On each side of a small vehicle a 12 mm hose leaves the body sideways. The sheet cover has to lift straight off without disturbing the hoses, so something fixed to the frame must hold them. Two a year.

Heights are from the top edge of the frame's side plate, which is 20 mm thick, of weldable steel.
- Hose centre at 160, in a grommet for a 16 mm hole and a 5 mm wall.
- The cover's side stands 0.5 mm outside the post. It has a slot 22 mm wide, open at the bottom and rounded at the top, which ends at 171.
- Dust shouldn't enter through the slot.
- Someone may snag the hose and pull it sideways, square to the cover, with 100 N.

The grommet sets the thickness at 5 mm, and that makes a flat laser-cut plate of S235 the whole part. It is welded upright on the side plate.

It has two tasks: to hold the hose, and to close the cover's slot from behind. At 40 mm wide it overlaps the 22 mm slot by 9 mm on each side, and at 180 mm high it overlaps the top by 9 mm as well.

A pull of 100 N at 160 mm bends the foot with 16 N m. The section, 40 × 5² / 6 = 167 mm³, then sees 96 MPa, under half the yield of S235, so no rib is needed.

The 16 mm hole is cut with the outline. The top corners are rounded by 5 mm, since they are bare whenever the cover is off.

CAD program (build123d, mm):

```python
"""Hose post, drawn lying flat: y is the height above the side plate's top edge, and z runs inward from the face behind the cover."""

from build123d import *

HARNESS_HOLE = 20
TRUNNION_BORE = 20
TRUNNION_L = 15
ROOT_WALL = 4
FRAME_T = 12
DECK_Z = 270
HOSE_Z = 430
WALL_T = 5
HOSE_POST_W = 40
TUBE_WALL = 5
CHEST_WALL = 4
GROMMETS = {"Front grommet": (36, 30, WALL_T), "Hose grommet": (16, 12.2, WALL_T), "Lead grommet": (16, 7.2, WALL_T), "Beam grommet": (HARNESS_HOLE, 16, TUBE_WALL),
            "Column grommet": (40, 34, TUBE_WALL), "Chest grommet": (HARNESS_HOLE, 12, CHEST_WALL), "Motor lead grommet": (6.5, 3.6, ROOT_WALL), "Root grommet": (16, 12, ROOT_WALL + 1),
            "Base grommet": (HARNESS_HOLE, 16, FRAME_T), "Trunnion grommet": (TRUNNION_BORE, 16, TRUNNION_L), "Blind grommet": (TRUNNION_BORE, 0, TRUNNION_L)}
Z = Vector(0, 0, 1)
ON_BASE = (Align.CENTER, Align.CENTER, Align.MIN)


def outline(*corners, plane=Plane.XY):
    """A polygon; a third number rounds that corner."""
    with BuildSketch() as sketch:
        Polygon(*[c[:2] for c in corners], align=None)
        for c in corners:
            if len(c) > 2:
                fillet(sketch.vertices().sort_by_distance((*c[:2], 0))[0], c[2])
    face = sketch.sketch.face()
    return plane * (face if face.normal_at().Z > 0 else -face)


def rod(spots, way, d, length, mode=Mode.ADD):
    with Locations(*[Plane(p, z_dir=way) for p in spots]):
        Cylinder(d / 2, length, align=ON_BASE, mode=mode)


def drill(spots, way, d, depth):
    rod(spots, way, d, depth, Mode.SUBTRACT)


half, high = HOSE_POST_W / 2, HOSE_Z - DECK_Z
with BuildPart() as post:
    extrude(outline((-half, 0), (half, 0), (half, high + half, 5), (-half, high + half, 5)), WALL_T)
    drill([(0, high, 0)], Z, GROMMETS["Hose grommet"][0], WALL_T)

result = post.part
```
